- Houses the flight-control board of a spraying drone, under a flat 1.5 mm metal deck that hangs on rubber dampers.
- Datum: the deck's underside, with x and y from its centre.
- The deck has two 3.4 mm holes at (0, ±36), for screws from above.
- The board is 41 x 57 x 1.6 mm, with 2.5 mm holes at (±16, ±24). Its underside lies 9 mm below the deck.
- Parts under the board need 4 mm of height.
- A 26-way plug enters from below at (0, -16) and needs 32 x 10 mm clear.
- Room: 60 x 84 mm, and 25 mm down from the deck.
- Load: only the board's few grams, with steady vibration. The space is dry but warm.
- The board must come out for repair.
- 10,000 a year.

A light tray that closes against the deck does the job, and at 10,000 a year it is worth a mould. PC-ABS is stiff, tough and stable in a warm body.

The tray is 46 x 62 mm outside and 15 mm deep, with 1.6 mm walls. That leaves about 0.7 mm round the board. Four posts rise 4.4 mm from the floor and carry the board at its set height, clear of the parts beneath it. Their pilot holes run right through, so simple core pins form them, and they take 2.2 mm thread-forming screws.

Two round bosses outside the end walls meet the deck's holes and take 2.9 mm screws from above. Short ribs tie them to the walls. A 32 x 10 mm window in the floor lets the plug in.

All walls have 1 degree of draft, and everything opens along one axis, so the mould needs no slides.

The model, in FreeCAD:

```python
"""Controller case."""

import math
import FreeCAD as App
import Part
from FreeCAD import Vector

DRAFT = 1
CORE_DRAFT = 0.6
PILOT, SMALL_PILOT = 2.5, 1.8  # for the 2.9 and 2.2 thread-forming screws
CASE, CASE_H, CASE_WALL = (46, 62), 15, 1.6
CASE_EARS = [(0, -36), (0, 36)]
FLIGHT_SCREWS = [(x, y) for x in (-16, 16) for y in (-24, 24)]
FLIGHT_BOARD_Z = -9  # under the deck
FLIGHT_PORT = (0, -16)


def tan(degrees):
    return math.tan(math.radians(degrees))


def peg(d, z0, z1, at=(0, 0), draft=0):
    """A round boss of diameter d at z0, which narrows toward z1 by its draft."""
    height = abs(z1 - z0)
    way = Vector(0, 0, math.copysign(1, z1 - z0))
    return Part.makeCone(d / 2, d / 2 - height * tan(draft), height, Vector(*at, z0), way)


def oblong(w, h, z, at=(0, 0), r=0):
    """A rectangular wire at height z, with corners of radius r."""
    x, y = at
    corners = [(1, 1), (-1, 1), (-1, -1), (1, -1)]
    points = [Vector(x + i * (w / 2 - r), y + j * (h / 2 - r), z) for i, j in corners]
    if not r:
        return Part.makePolygon(points + points[:1])
    arcs = [Part.makeCircle(r, p, Vector(0, 0, 1), 90 * i, 90 * (i + 1)) for i, p in enumerate(points)]
    edges = []
    for arc, following in zip(arcs, arcs[1:] + arcs[:1]):
        edges += [arc, Part.makeLine(arc.Vertexes[-1].Point, following.Vertexes[0].Point)]
    return Part.Wire(edges)


def prism(w, h, z0, z1, at=(0, 0), r=0, draft=0):
    """Extrudes a rectangle from z0 to z1, narrowing by its draft."""
    inset = abs(z1 - z0) * tan(draft)
    start = oblong(w, h, z0, at, r)
    end = oblong(w - 2 * inset, h - 2 * inset, z1, at, r - inset if r else 0)
    return Part.makeLoft([start, end], True, True)


def cored(d, places, z0, z1):
    """Moulded holes of diameter d at z0, which widen toward z1."""
    return [peg(d, z0, z1, at, -CORE_DRAFT) for at in places]


def edges_at(shape, z):
    """The edges that lie flat at height z."""
    return [e for e in shape.Edges if abs(e.BoundBox.ZMin - z) < 0.001 and abs(e.BoundBox.ZMax - z) < 0.001]


floor = CASE_WALL - CASE_H
case = prism(*CASE, 0, -CASE_H, r=5, draft=DRAFT)
case = case.makeFillet(1.5 * CASE_WALL, edges_at(case, -CASE_H))
rib = prism(1.8, 2 * CASE_EARS[1][1], 0, -9, draft=DRAFT)
ears = [peg(6.4, 0, -10, at, DRAFT) for at in CASE_EARS]
case = case.multiFuse([rib] + ears).removeSplitter()
case = case.cut(prism(CASE[0] - 2 * CASE_WALL, CASE[1] - 2 * CASE_WALL, 0, floor, r=5 - CASE_WALL, draft=DRAFT))
case = case.multiFuse([peg(4.8, FLIGHT_BOARD_Z, floor, at, -DRAFT) for at in FLIGHT_SCREWS]).removeSplitter()
case = case.makeFillet(CASE_WALL / 2, edges_at(case, floor))
case = case.cut(cored(SMALL_PILOT - 0.1, FLIGHT_SCREWS, -CASE_H, FLIGHT_BOARD_Z))
case = case.cut(cored(PILOT - 0.1, CASE_EARS, 0, -10))
case = case.cut(prism(32, 10, -CASE_H, floor, FLIGHT_PORT, r=2))

result = case
Part.show(result)
```
